A robot's forearm has a hand hole of 116 × 68 mm in its side, through which fitters reach the motor plugs, and this part closes it. Round the hole lies a machined pad of 156 × 104 mm with 28 mm corners and six M4 threads, in two rows 90 mm apart, at the middle and 48 mm to either side. A foam gasket lies between, held to 2 mm by a 10 mm spacer at each screw; the joint must keep out oil, dust and brief flooding to IP67 while the forearm rolls, and we make 300 a year.

The foam pushes back all round, so the rim must stay flat between the screws. I cast the cover in A356, like a shallow dish, and face only the rim, which carries 3 mm of stock for that.

The outline repeats the pad, 156 × 104 mm with 28 mm corners. The rim is 15 mm wide, so each 10 mm spacer bears fully on metal. The sides slope in to a crown 24 mm high with 5 mm of metal at the top, and they draw easily from the sand.

The six screw heads sit in 9 mm counterbores, 6 mm above the rim. They cut into the sloping sides, and every head gets a flat seat below the surface.

CAD program (CadQuery, mm):

```python
"""Forearm cover. z = 0 is the machined rim, 2 mm off the forearm's pad, with the origin at its middle; x runs along the 156 mm, and z out to the crown."""

from math import hypot, sqrt
import cadquery as cq

CLEARANCE = 4.5  # ISO 273, medium
STOCK = 3  # on cast faces that are machined

HATCH_SIZE = (156, 104)
HATCH_HEIGHT = 24
HATCH_SCREWS = [(x, y) for x in (-48, 0, 48) for y in (-45, 45)]
SEAT = 6  # the screw heads bear at this height
SINK = 20


def outline(z, by, r):
    """The rim moved inward and rounded, as a closed wire at height z."""
    x, y = HATCH_SIZE[0] / 2 - by, HATCH_SIZE[1] / 2 - by
    k = r * (1 - sqrt(0.5))
    return (
        cq.Workplane("XY", origin=(0, 0, z))
        .moveTo(-x, -y + r)
        .threePointArc((-x + k, -y + k), (-x + r, -y))
        .lineTo(x - r, -y)
        .threePointArc((x - k, -y + k), (x, -y + r))
        .lineTo(x, y - r)
        .threePointArc((x - k, y - k), (x - r, y))
        .lineTo(-x + r, y)
        .threePointArc((-x + k, y - k), (-x, y - r))
        .close()
        .val()
    )


def hatch_skin(stations):
    """A body lofted through (level, inset, radius, blend) stations: straight between them, and rounded over blend at each."""
    rows = [station[:3] for station in stations]

    def mix(a, b, share):
        return tuple(u + (v - u) * share for u, v in zip(a, b))

    def toward(a, b, length):
        corner_distance = hypot(b[0] - a[0], b[1] - a[1], b[1] - a[1])
        return mix(a, b, min(length / corner_distance, 0.48))

    spans, start = [], rows[0]
    for before, row, after, (*_, blend) in zip(rows, rows[1:], rows[2:], stations[1:]):
        first, last = toward(row, before, blend), toward(row, after, blend)
        spans.append([start, first])
        if blend:
            spans.append([first, mix(mix(first, last, 0.5), row, 0.5), last])
        start = last
    spans.append([start, rows[-1]])

    faces = [cq.Face.makeFromWires(outline(*row)) for row in (rows[0], rows[-1])]
    for span in spans:
        loft = cq.Solid.makeLoft([outline(*row) for row in span], len(span) == 2)
        faces += [face for face in loft.Faces() if face.geomType() != "PLANE"]
    return cq.Workplane(obj=cq.Solid.makeSolid(cq.Shell.makeShell(faces)).fix())


def hatch_outside():
    return hatch_skin([(-STOCK, 0, 28, 0), (9, 0.4, 28, 3), (HATCH_HEIGHT - 2, 14, 22, 6), (HATCH_HEIGHT, 28, 14, 0)])


def hatch_room():
    return hatch_skin([(-STOCK - 8, 15.4, 18, 0), (-STOCK, 15, 18, 0), (HATCH_HEIGHT - 8, 17, 18, 5), (HATCH_HEIGHT - 5, 29, 12, 0)])


casting = hatch_outside().cut(hatch_room())

result = (
    casting.cut(cq.Workplane("XY").rect(170, 120).extrude(-2 * STOCK))
    .copyWorkplane(cq.Workplane("XY", origin=(0, 0, SEAT + SINK)))
    .pushPoints(HATCH_SCREWS)
    .cboreHole(CLEARANCE, 9, SINK)
)
```
